This is the rear half of a clamp meter's fixed jaw. It houses a coil on an iron core and carries the moving jaw's pivot.

Datum: pivot at x = y = 0, seam z = 0, y to the tips; this half lies at -z.

- Pin: 4 mm, must not turn here; 30 N shared with the front half.
- Moving jaw: to z = -9.6 at the pivot. Case: from z = -12.2.
- Potted coil: 30 x 19.6 x 20.8 mm (x, y, z), centred at (-23.3, 14.5).
- Core: 7 mm wide, z = ±4, in 0.8 mm rubber; outer side x = -46.5, lower end (-6, 14.5), upper end (-20.2, 67).
- Foam pad between the rubber and the outer wall: 3 x 10 x 7 mm (x, y, z), centred at y = 37.
- The moving tip enters to x = -21.4, y 61.9 to 72, z = ±7.
- Case boss: 6.2 mm at (-30, -3.5), between faces at z = ±2.4.
- Three 1.3 mm leads leave at (-40, 2), one of them from a 7 x 8 mm plate glued at (-39, 55.8, -7.8).
- Front half: 0.6 mm step inside a 0.7 mm lip, for welding.
- 110 °C, flame-retardant, 50,000 a year.

The coil's heat decides the material: flame-retardant polycarbonate, injection moulded. The pivot hole is reamed to 3.98 mm, so the 4 mm pin is a press fit.

The arm beside the moving jaw runs from z = -9.8 to -12, which clears both the jaw and the case by 0.2 mm. Half of the 30 N on 4 x 2.2 mm is 1.7 MPa of bearing pressure. The same plate continues over the coil, where the hollow reaches z = -10.6 and leaves a 1.4 mm wall. A rib at the coil's far end stops it from sliding along the core.

A lug with a 6.6 mm hole slips over the case boss and anchors the jaw. Beside it a slot lets the three leads out. The leads need it only up to z = 0.75, but the welding ridge in its way rises to z = 1: a slot that stopped at 0.75 would leave a sliver 0.25 mm high hanging over the leads, which a straight-pull mould can't form and the weld would melt onto their insulation. So this half's slot is cut up to z = 1.2, right through the ridge. The tip is hollowed as a socket, 0.8 mm deeper in z than what enters it.

Round the edge a tongue crosses the seam into the front half's step. On it runs a ridge 0.4 mm high, at 70 degrees, which melts first in the ultrasonic weld.

The part in FreeCAD (millimetres):

```python
"""Fixed jaw rear. The brief's datum, the pivot, lies at x = 19, y = 159 here."""

import math
import FreeCAD as App
import Part
from FreeCAD import Vector

HALF = 16.5
PLAY = 0.2
SLOT_Z = 9.8
LUG_AT, LUG_T = (-11, 155.5), 2.4  # the fixed jaw's anchor
POST_D = 6.2
LENGTH, JAW_X, JAW_Z, JAW_WALL, JAW_ROOM, JAW_SEAM, JAW_EDGE = 234, 32, 9.5, 1.8, 7.8, 0.15, 1.2
WELD_LIP, WELD_Z = 0.7, 0.6  # the step joint between the halves
RIDGE_H, RIDGE_ANGLE, RIDGE_LAND = 0.4, 70, 0.05  # its energy director
ROOT_Y, THROAT_X, THROAT_Y = 161, 17.5, (185.5, 219.5)
JOINT_X, TIP_X = 13, -1.2  # where the cores meet: beside the pivot, past the coil, and inside the fixed tip
SOCKET_X, SOCKET_Y = -2.7, (220.6, 232.2)
PIVOT = (19, 159)
PIN_SEAT = 3.98
MARK_X, MARK_Y, MARK_W, MARK_H = (21, 27), 199, 3.4, 0.7  # arrows by which the wire is centred
ARM_Z, ARM_X, ARM_Y, ARM_BEVEL = 12, 24.2, 189, (182, 10.8)  # the bevel ends in a blunt nose
ARM = [(-ARM_X, ROOT_Y + 0.5, 5), (JOINT_X + 1.2, ROOT_Y + 0.5, 1.2), (15, 154.5, 4), (23, 154.5, 4), (ARM_X, 163, 10), (ARM_X, ARM_Y, 2),
       *[(s * (THROAT_X + 0.5), y, 0.8) for s, y in ((1, ARM_Y), (1, THROAT_Y[0] - 0.5), (-1, THROAT_Y[0] - 0.5), (-1, ARM_Y))], (-ARM_X, ARM_Y, 2)]
CORE_X, CORE_W, CORE_LOW, CORE_HIGH, SHEET, SHEETS = 27.5, 7, 170, 229.5, 0.5, 16
CORE_Y = CORE_LOW + CORE_W / 2, CORE_HIGH - CORE_W / 2
CORE_Z = SHEET * SHEETS / 2
CHANNEL_T = 0.8
STACK_PLAY = 0.3
CORE_FLOAT = 0.3
PAD_Y = 196
COIL_X = -4.3
BOBBIN_L = 30
COIL_Z = 10.6
LEAD_X = -21
LEAD_D = 1.3


def tan(degrees):
    return math.tan(math.radians(degrees))


def box(x0, x1, y0, y1, r=0):
    return [(x0, y0, r), (x1, y0, r), (x1, y1, r), (x0, y1, r)]


def centred(size, x=0, y=0, r=0):
    return box(x - size[0] / 2, x + size[0] / 2, y - size[1] / 2, y + size[1] / 2, r)


def outline(corners, z, inset=0):
    """The edges around the corners at height z, drawn in by inset."""
    ends = []
    for trio in zip(corners[-1:] + corners, corners, corners[1:] + corners[:1]):
        a, b, c = [Vector(x, y, z) for x, y, _ in trio]
        u, v = (b - a).normalize(), (c - b).normalize()
        corner = b + Vector(0, 0, inset).cross(u + v) * (1 / (1 + u.dot(v)))
        r = trio[1][2]
        reach = 0
        middle = corner
        if r:
            angle = u.getAngle(v)
            reach = max(r - inset * math.copysign(1, u.cross(v).z), 0) * math.tan(angle / 2)
            middle = corner + (v - u).normalize() * (reach * math.tan(angle / 4))
        ends.append((corner - u * reach, middle, corner + v * reach, reach))

    edges = []
    for before, (start, middle, end, reach) in zip(ends[-1:] + ends, ends):
        edges.append(Part.makeLine(before[2], start))
        if reach:
            edges.append(Part.Arc(start, middle, end).toShape())
    return edges


def flank_face(a, b):
    """The face between an edge of the base and its like on the far side: flat, or round at a corner."""
    a0, a1 = [v.Point for v in a.Vertexes]
    b0, b1 = [v.Point for v in b.Vertexes]
    if isinstance(a.Curve, Part.Circle):
        angle = math.degrees(a.LastParameter - a.FirstParameter)
        return Part.makeLine(a0, b0).revolve(a.Curve.Center, a.Curve.Axis, angle)
    return Part.Face(Part.makePolygon([a0, a1, b1, b0, a0]))


def slab(corners, z0, z1, taper=0, inset=0):
    """An outline extruded from z0 to z1, narrowing by the taper."""
    base = outline(corners, z0, inset)
    far = outline(corners, z1, inset + abs(z1 - z0) * tan(taper))
    bottom, top = [Part.Face(Part.Wire(edges)) for edges in (base, far)]
    faces = [bottom, *[flank_face(a, b) for a, b in zip(base, far)], top]
    return Part.makeSolid(Part.makeShell(faces))


def rib(corners, root, tip):
    """A drafted rib that has its outline at the tip."""
    return slab(corners, root, tip, 0.6, inset=-abs(tip - root) * tan(0.6))


def peg(at, d, z0, z1):
    """A boss, pin or bore from z0 to z1."""
    return Part.makeCylinder(d / 2, z1 - z0, Vector(*at, z0))


def across(corners, width):
    """A side view (y, z, radius) extruded across X."""
    return slab(corners, -width / 2, width / 2).rotated(Vector(0, 0, 0), Vector(1, 1, 1), 120)


def mirrored(shape):
    """The shape's like on the other side of X = 0."""
    return shape.mirror(Vector(0, 0, 0), Vector(1, 0, 0))


def jaw(tip, joint):
    """A jaw's outline at +X, over the shoulder and down the throat, with its end faces at tip and joint."""
    return [(JAW_X, 219.2, 34), (10.5, LENGTH, 18), (tip, LENGTH, 0), (tip, THROAT_Y[1], 0), (6, THROAT_Y[1], 3.5),
            (THROAT_X, 211.6, 19.5), (THROAT_X, THROAT_Y[0], 2), (joint, THROAT_Y[0], 0)]


def core():
    """The fixed core's outline, at +X."""
    tip, joint = -TIP_X, -JOINT_X
    x, low, high = CORE_X - CORE_W, CORE_LOW + CORE_W, CORE_HIGH - CORE_W
    return [(joint, CORE_LOW, 0), (CORE_X, CORE_LOW, 8), (CORE_X, 216.8, 29.5), (9.1, CORE_HIGH, 13.5), (tip, CORE_HIGH, 0),
            (tip, high, 0), (6.9, high, 6.5), (x, 213.2, 22.5), (x, low, 1), (joint, low, 0)]


def fixed_outline(tip):
    joint = JAW_SEAM - JOINT_X
    return [(-x, y, r) for x, y, r in reversed([(JAW_X, ROOT_Y, 12), *jaw(tip, joint), (joint, ROOT_Y, 0)])]


FIXED = fixed_outline(JAW_SEAM)


def coil_room():
    x0, x1, y0, y1 = JAW_WALL - ARM_X, JOINT_X - JAW_SEAM - JAW_WALL, ROOT_Y + JAW_WALL + 0.3, THROAT_Y[0] - JAW_WALL
    section = [(y0 - 1, 0, 0), (y1, 0, 0), (y1 - 0.2, -COIL_Z, 3), (y0 - 1, -COIL_Z, 0)]  # rounded under the arms' bevel
    stop = rib(box(x0 - 1, COIL_X - BOBBIN_L / 2 - CORE_FLOAT, CORE_Y[0] - 0.6, CORE_Y[0] + 0.6), -ARM_Z, 0)
    return slab(box(x0, x1, y0, y1), 0, -COIL_Z, 1).common(across(section, 60)).cut(stop)


def wire_slot():
    """The leads' way out, cut right through the welding ridge, so that no sliver hangs over them."""
    return slab(centred((3 * LEAD_D + 0.5, 5), LEAD_X, ROOT_Y + 1), -LEAD_D / 2 - 0.1, WELD_Z + RIDGE_H + PLAY)


def energy_director(plain):
    """A ridge along the rear half's tongue. It starts the ultrasonic weld's melt, and is drawn into the front half."""
    middle, flank, top = (WELD_LIP + JAW_WALL) / 2, RIDGE_ANGLE / 2, WELD_Z + RIDGE_H
    foot = RIDGE_H * tan(flank) + RIDGE_LAND / 2
    return slab(plain, WELD_Z, top, flank, inset=middle - foot).cut(slab(plain, WELD_Z, top, -flank, inset=middle + foot))


def jaw_half(body, plain):
    room = slab(plain, 0, -JAW_ROOM, 1, inset=JAW_WALL)
    ribs = [box(THROAT_X - 1, JAW_X, y - 0.6, y + 0.6) for y in (PAD_Y - 7, PAD_Y + 7)] + [box(11, 12.2, 208, LENGTH)]
    mark = [(MARK_X[0], MARK_Y, 0), (MARK_X[1], MARK_Y - MARK_W / 2, 0), (MARK_X[1], MARK_Y + MARK_W / 2, 0)]
    seat = slab(core(), 0, -(CORE_Z + CHANNEL_T + PLAY), 0.6, inset=-CHANNEL_T - CORE_FLOAT)
    # a way for the antenna's lead
    lead = slab(core(), 0, -JAW_Z, inset=(CORE_W - LEAD_D) / 2 - PLAY)
    for r in ribs:
        room = room.cut(mirrored(rib(r, -JAW_Z, -1.5).cut(seat).cut(lead)))

    socket = slab(box(SOCKET_X, 2, *SOCKET_Y), 0, -JAW_ROOM, 1)
    tongue = slab(plain, -JAW_SEAM, WELD_Z, inset=WELD_LIP + 0.02).cut(slab(plain, -1, 2, inset=JAW_WALL))
    part = (
        body.fuse(mirrored(slab(mark, -JAW_Z, -JAW_Z - MARK_H)))
        .cut(room)
        .cut(socket)
        .fuse(tongue)
        .fuse(energy_director(plain))
    )
    for x, y in zip((JOINT_X, TIP_X), CORE_Y):
        part = part.cut(rib(centred((8, CORE_W + 2 * PLAY), x, y), 2, -CORE_Z - STACK_PLAY))
    return part


y, z = ARM_BEVEL
end = rib(box(JOINT_X - 1, JOINT_X - JAW_SEAM, ROOT_Y, THROAT_Y[0]), -SLOT_Z, -JAW_SEAM)  # under the arm the draft is reversed
bevel = [(y, -ARM_Z, 0), (ARM_Y - 1, -z, 0), (ARM_Y, -SLOT_Z - 0.2, 0), (ARM_Y, -ARM_Z, 0)]
shell = slab(FIXED, -JAW_SEAM, -JAW_Z, 1)
floor = min(shell.Faces, key=lambda face: face.CenterOfMass.z)
body = (
    shell.makeFillet(JAW_EDGE, floor.Edges)
    .fuse(slab(FIXED, -JAW_SEAM, -SLOT_Z - 0.1, 1).common(slab(ARM, -JAW_ROOM, -ARM_Z)))
    .fuse(slab(ARM, -SLOT_Z, -ARM_Z))
    .fuse(end.common(slab(ARM, 0, -ARM_Z)))
    .cut(across(bevel, 60))
    .fuse(slab(box(LUG_AT[0] - 5, LUG_AT[0] + 5, LUG_AT[1] - 4.8, ROOT_Y + 0.8), -JAW_SEAM, -LUG_T))
    .removeSplitter()
)

result = (
    jaw_half(body, fixed_outline(-SOCKET_X))
    .fuse(peg(LUG_AT, POST_D + 3, -LUG_T, 0))
    .cut(peg(LUG_AT, POST_D + 2 * PLAY, -3, 3))
    .cut(peg(PIVOT, PIN_SEAT, -HALF, HALF))
    .cut(coil_room())
    .cut(wire_slot())
    .removeSplitter()
)
Part.show(result)
```
